Please design the left side panel of a wheeled therapy cabinet, 300 a year. It hides the frame and rear wheel, lets fan air through, and carries an emergency stop.

Datum: x forward from the cabinet's middle, y left from its centre plane, z up from the floor.

- The panel's rim lies at y = 235, against covers that rise to about z = 1,065; the rear may reach x = -360.
- Front joint with the toe: a line through x 247, z 108, leaning 15° forward.
- Four round blocks, 30 mm across, hang it on the frame. They end at y = 275, at x/z -233/424, -233/966, -53/426 and -53/966.
- A foot, 30 wide and 20 high, ends at y = 275, at x = 225, z = 147.5 to 167.5.
- Wheel: 250 mm, centre x -142, z 125; its axle screw reaches y = 283.
- Stop button: 22 mm barrel at x -260, z 920.
- Fan: 120 mm, centre x 125, z 290.

Stay inside y = 340. It gets daily disinfectant and a hard slap on the stop.

A panel a metre high with a wheel bulge can't be bent from sheet, and 300 a year don't pay for an injection tool. I form it from ABS and trim it on a router.

The inside lies on the tool, because that is the side that must fit: blocks and foot all meet it at y = 274. Routed seats 1 mm deep locate them for gluing, 30.3 mm across for the blocks, and leave 2.6 of the 3.6 mm wall. The foot's seat is 20.3 mm high but 36 long, to leave room for the router's round corners, so it sets only the height: a 3 mm strip at one end centres the foot while it is glued.

The flanks lean inward all round, so the part leaves the tool easily. Over the wheel a round fender rises to y = 311 inside, 28 mm clear of the axle screw; its outside is at 314.6. The panel ends 56 mm above the floor, and 1 mm short of the toe.

In front of the fan are 16 staggered rows of 6 mm holes, with 4 mm ones at the row ends. The stop gets a 22.5 mm hole.

The model, in build123d:

```python
"""Left shell: y is up, and z points outward from the rim, which is the cabinet's y = 235.

The numbers below have x forward; the mirror at the end turns it, so that x of the finished part points to the rear.
"""

import math
from build123d import *

SIDE_WALL = 3.6
SIDE_DEPTH, FENDER_DEPTH = 39, 76  # inside, from the rim
SIDE_RIM = [(-348, 330), (-348, 520), (-348, 710), (-348, 880), (-347, 975), (-337, 1027), (-306, 1058), (-255, 1067), (-167, 1064), (-56, 1051),
            (26, 1027), (83, 988), (122, 938), (152, 876), (181, 796), (207, 688), (227, 580), (247, 448), (262, 335), (279, 250), (305, 190),
            (304, 135), (262, 103), (190, 100), (110, 101), (50, 94), (-5, 62), (-70, 22), (-160, 8), (-255, 20), (-320, 62), (-352, 125), (-353, 195), (-349, 260)]
SIDE_EDGE = [(-8, -2), (18, 5), (39, 20), (60, 37), (82, 54)]  # height over the rim, inset
SIDE_BLEND, SKIRT_Z = 10, 56
FENDER_AT, FENDER_FLAT, FENDER_FOOT = (-150, 160), 108, 196
TOE_FOOT, TOE_LEAN, TOE_GAP = (247, 108), 15, 1  # the joint between side shells and toe leans forward
VENT_TOP, VENT_FRONT, VENT_REAR, VENT_ROWS, VENT_PITCH = 378, 194, -135, 16, 13
VENT_D, VENT_EDGE_D, VENT_REACH, VENT_RISE = 6, 4, 178, 5  # the field ends so far from the fender's middle, a little way up its foot
STOP_AT, STOP_HOLE = (-260, 920), 22.5
SEAT_DEEP, SEAT_PLAY, SEAT_CORNER = 1, 0.3, 3  # routed seats locate what is glued in


def inset(points, by, pieces=9):
    """A smooth clockwise outline through points, moved inward."""
    line = Edge.make_spline([Vector(*p) for p in points], periodic=True)
    ways = [line.tangent_at(Vector(*p)) for p in points]
    moved = [Vector(x + by * way.Y, y - by * way.X) for (x, y), way in zip(points, ways)]
    moved, ways, ends = moved + moved[:1], ways + ways[:1], [round(k * len(points) / pieces) for k in range(pieces + 1)]
    return Wire([Edge.make_spline(moved[a:b + 1], [ways[a], ways[b]]) for a, b in zip(ends, ends[1:])])


def side_form(grow):
    """The solid inside a side shell, grown by a wall: a tray with a bevelled edge and a round fender."""
    sections = []
    for k, (height, by) in enumerate(SIDE_EDGE):
        (h0, b0), (h1, b1) = SIDE_EDGE[max(k - 1, 0)], SIDE_EDGE[min(k + 1, len(SIDE_EDGE) - 1)]
        lean = math.atan2(b1 - b0, h1 - h0)
        sections.append(Pos(0, 0, height + grow * math.sin(lean)) * inset(SIDE_RIM, by - grow * math.cos(lean)))
    with BuildPart() as form:
        add(Solid.make_loft(sections))
        run, rise = FENDER_FOOT - FENDER_FLAT, FENDER_DEPTH - SIDE_DEPTH
        slope = 2 * math.atan2(rise, run)
        radius = run / 2 / math.sin(slope)
        turn = (FENDER_FLAT + run / 2 + grow * math.sin(slope), SIDE_DEPTH + rise / 2 + grow * math.cos(slope))
        with BuildSketch(Plane.XZ.offset(-FENDER_AT[1]).shift_origin((*FENDER_AT, 0))):
            with BuildLine():
                Polyline((FENDER_FOOT, SIDE_DEPTH + grow), (1200, SIDE_DEPTH + grow), (1200, -10), (0, -10), (0, FENDER_DEPTH + grow), (FENDER_FLAT, FENDER_DEPTH + grow))
                RadiusArc((FENDER_FLAT, FENDER_DEPTH + grow), turn, radius + grow)
                RadiusArc(turn, (FENDER_FOOT, SIDE_DEPTH + grow), grow - radius)
            make_face()
        revolve(axis=Axis((*FENDER_AT, 0), (0, 0, 1)), mode=Mode.INTERSECT)
        bevel, face = (form.faces().filter_by(GeomType.BSPLINE, reverse=way).edges() for way in (False, True))
        fillet([edge for edge in bevel if edge in face and edge.center().Z > 0], SIDE_BLEND + grow)
    return form.part


def vent_holes():
    """The perforated field: staggered rows that run out on the fender's foot, with smaller holes at their ends."""
    holes = []
    for row in range(VENT_ROWS):
        z = VENT_TOP - row * VENT_PITCH * math.sin(math.radians(60))
        line = [x for k in range(30) if (x := VENT_FRONT - VENT_PITCH * (k + row % 2 / 2)) > VENT_REAR and math.dist((x, z), FENDER_AT) > VENT_REACH]
        holes += [(x, z, VENT_D if 1 < k < len(line) - 2 else VENT_EDGE_D) for k, x in enumerate(line)]
    return holes


def toe_joint():
    """The two ends of the line on which a side shell meets the toe."""
    lean = math.tan(math.radians(TOE_LEAN))
    return [(TOE_FOOT[0] - TOE_GAP + lean * (z - TOE_FOOT[1]), z) for z in (70, 300)]


def shell_seats():
    """The outlines of the seats of the four blocks and the foot."""
    wide, high, _ = SHELL_FOOT
    with BuildSketch(Plane.XY.offset(SIDE_DEPTH)) as seats:
        with Locations(*hook_spots()):
            Circle((BLOCK_D + SEAT_PLAY) / 2)
        with Locations((SHELL_FOOT_AT[0], DECK_TOP + high / 2)):
            RectangleRounded(wide + 2 * SEAT_CORNER, high + SEAT_PLAY, SEAT_CORNER)
    return seats.sketch


DECK_Z = 137.5
DECK_THICK = 10
DECK_TOP = DECK_Z + DECK_THICK
REAR_X = -316
FRONT_X = 30
RAIL_Z = (430, 690, 970)
RAIL_X = (FRONT_X + REAR_X) / 2
BLOCK_X = (RAIL_X - 90, RAIL_X + 90)
HOOK_NECK = 8
HOOK_HOLE = 26
HOOK_RISE = 3
HOOK_FLOAT = 2
HOOK_DROP = (HOOK_HOLE - HOOK_NECK - HOOK_FLOAT) / 2
BLOCK_D = 30
SHELL_FOOT = (30, 20, 67)
SHELL_FOOT_AT = (225, 218)


def hook_spots():
    """x and z of a shell's blocks; the first one rests on the frame, and the others have play there."""
    spots = [(x, z + HOOK_RISE - HOOK_DROP) for x in BLOCK_X for z in RAIL_Z[::2]]
    return [(x, z + HOOK_FLOAT / 2 * (1 if k else -1)) for k, (x, z) in enumerate(spots)]


hand = -1

seats = shell_seats()
with BuildPart() as shell:
    add(side_form(SIDE_WALL))
    split(bisect_by=Plane.XY)
    add(side_form(0), mode=Mode.SUBTRACT)
    split(bisect_by=Plane((0, SKIRT_Z, 0), z_dir=(0, 1, 0)))
    low, high = toe_joint()
    with BuildSketch(Plane.XY.offset(-1)):
        Polygon(low, (400, low[1]), (400, high[1]), high, align=None)
    extrude(amount=FENDER_DEPTH, mode=Mode.SUBTRACT)
    with BuildSketch(Plane.XY.offset(SIDE_DEPTH - 2)):
        for d in (VENT_D, VENT_EDGE_D):
            with Locations(*[(x, z) for x, z, size in vent_holes() if size == d]):
                Circle(d / 2)
        with Locations(STOP_AT):
            Circle(STOP_HOLE / 2)
    extrude(amount=SIDE_WALL + VENT_RISE + 4, mode=Mode.SUBTRACT)
    extrude(seats, amount=SEAT_DEEP, mode=Mode.SUBTRACT)
    if hand < 0:
        mirror(about=Plane.YZ, mode=Mode.REPLACE)

result = shell.part
```
